A foil sealer's hot platen, at up to 200 °C, hangs under a metal plate that should stay much cooler, and two of these parts separate them, one near each end. Each lies on a line across the platen and is crossed by two M4 screws, 16 mm to either side of its middle; the screws are 25 mm long and pass a 0.5 mm washer and the 10 mm upper plate before this part, and the platen's threads below it are 8 mm deep. Each part carries half of a pressing force of 260 N at most, must let as little heat through as it can, and is needed 600 times a year.

Heat that passes upward is lost to sealing and warms the upper plate, so the part needs a poor conductor that stands 200 °C under load. Mica board does both, where common plastics would soften.

I keep the contact small: a strip of 44 × 14 mm, and only air elsewhere between the plates. At about 0.3 W/m·K, one strip 8 mm thick passes 0.3 × 0.00058 m² × 180 K / 0.008 m = 4 W. The pressure is still low, at 130 N / 580 mm² = 0.2 MPa.

The thickness also suits the screws: 25 − 0.5 − 10 − 8 leaves 6.5 mm in the platen's thread, short of its bottom. A strip under 6.5 mm would let them run out of thread.

The two holes are 4.5 mm, which lets the platen grow as it heats, and at least 3.7 mm of board remains round them. It is milled from sheet and drilled, as a laser would char and split mica board this thick.

The model, in CadQuery:

```python
"""Insulator."""

import cadquery as cq

CLEAR = {3: 3.4, 4: 4.5, 5: 5.5}
INSULATOR_L = 44
INSULATOR_W = 14
INSULATOR_T = 8
PLATEN_SCREW_X = (-16, 16)

result = (
    cq.Workplane("XY")
    .rect(INSULATOR_L, INSULATOR_W)
    .extrude(INSULATOR_T)
    .edges("|Z")
    .fillet(3)
    .faces(">Z")
    .workplane(origin=(0, 0, INSULATOR_T))
    .pushPoints([(x, 0) for x in PLATEN_SCREW_X])
    .hole(CLEAR[4])
)
```
